Each pole of a three-pole miniature circuit breaker has a latch that props the pawl through which the handle closes the contacts; 900,000 a year. It turns on the contact lever's 2 mm pin, and with the contacts open the pawl's face stands square to a line 45° below forward, 7.4 mm from the pin and upward from that line, 1 to 4 mm on the cover side of the pole's middle, pressing toward the pin with up to 5 N; a light spring holds the latch to a face on the lever 2 mm ahead of the pin and 2 to 6.5 mm below it, 2 to 5 mm on the base side of the pole's middle. An upward push 10.8 mm behind the pin must release it within 1 mm, from a striker at the pole's middle or a slide 5.3 to 7.6 mm to the base side, as must 2.4 mm fingers from either side, 9.3 mm out at 70° below forward, after 1 mm of free play; those from the base end 2 mm short of the middle, those from the cover 1 mm short.

Release has to be easy although the pawl presses hard, so the strut points straight from the pin to the pawl. The 5 N then runs almost through the pin and hardly turns the latch. Friction is the main resistance: about 5 × 0.3 × 7.1 / 10.8 = 1 N at the trip post.

The strut ends 7.1 mm from the pin, which leaves 0.3 mm to swing back under the pawl. It stands 0.6 mm past the 45° line, so the post lets go after 0.6 × 10.8 / 7.1 = 0.9 mm.

One injection moulding in PBT-GF30 V0 joins all the contact points, and this plastic takes up little moisture, so the small overlap stays true. The 2.6 mm post runs 11.3 mm across the pole, long enough for striker and slide. A tail 1 mm clear of the fingers reaches across to meet them from either side. A 4 mm boss rests on the lever's face and takes the spring; a 1.5 mm hole through it keeps its wall at 1.25 mm.

The model, in OpenSCAD:

```openscad
/* Latch, lying on its side. The origin is on the pin's axis at the pole's middle;
   X runs forward, Y up and Z toward the cover. */

$fn = 96;
EPS = 0.01;

DRAFT = 0.6;
PIVOT_D = 2;
ROCKER_LOW = -5;
LATCH_LOW = 1;
LATCH_TOP = 4;
RUNNING = 0.15;
ARM_AT = [-5.5, 3];
TRIP_POST = [-10.8, 0];
LATCH_REST = [0, -5.5];
COUPLER_R = 9.3;
COUPLER_ANGLE = -70;
COUPLER_D = 2.4;
LOST_MOTION = 1;
// the latch's strut, and how far it stands under the pawl
STRUT = 7.4;
STRUT_ANGLE = -45;
BITE = 0.6;

face = -COUPLER_D / 2 - LOST_MOTION;

module layer(start, end) {
    translate([0, 0, start]) linear_extrude(end - start) children();
}

// Extends a convex outline from the latch's underside down to end, with draft.
module drafted(end) {
    hull() {
        layer(LATCH_LOW, LATCH_LOW + EPS) children();
        layer(end, end + EPS)
            offset(delta = -(LATCH_LOW - end) * tan(DRAFT)) children();
    }
}

module disc(d, place = [0, 0]) {
    translate(place) circle(d = d);
}

module body() {
    disc(4.6);
    disc(2.6, TRIP_POST);
    polygon([
        [0, 2], ARM_AT, TRIP_POST + [0, 1], TRIP_POST + [0, -1],
        [-1.5, -2], [-1.5, -5], [1.5, -5], [1.5, 0]
    ]);
    rotate(STRUT_ANGLE)
        translate([0, -1.4]) square([STRUT - 2 * RUNNING, BITE + 1.4]);
}

module boss() {
    disc(4, LATCH_REST);
}

module tail() {
    rotate(COUPLER_ANGLE)
        polygon([
            [6, face], [5.5, face - 1.6],
            [COUPLER_R + 0.6, face - 1.1], [COUPLER_R + 0.6, face]
        ]);
}

difference() {
    union() {
        layer(LATCH_LOW, LATCH_TOP) {
            body();
            boss();
            tail();
        }
        // the boss rests against the contact lever (the rocker); the tail is met by the fingers
        drafted(ROCKER_LOW + 0.2) boss();
        drafted(ROCKER_LOW + 0.2) tail();
        // met by striker and trip slide
        drafted(-7.3) disc(2.6, TRIP_POST);
    }
    layer(ROCKER_LOW, LATCH_TOP + EPS) {
        disc(PIVOT_D + RUNNING);
        disc(1.5, LATCH_REST);
    }
}
```
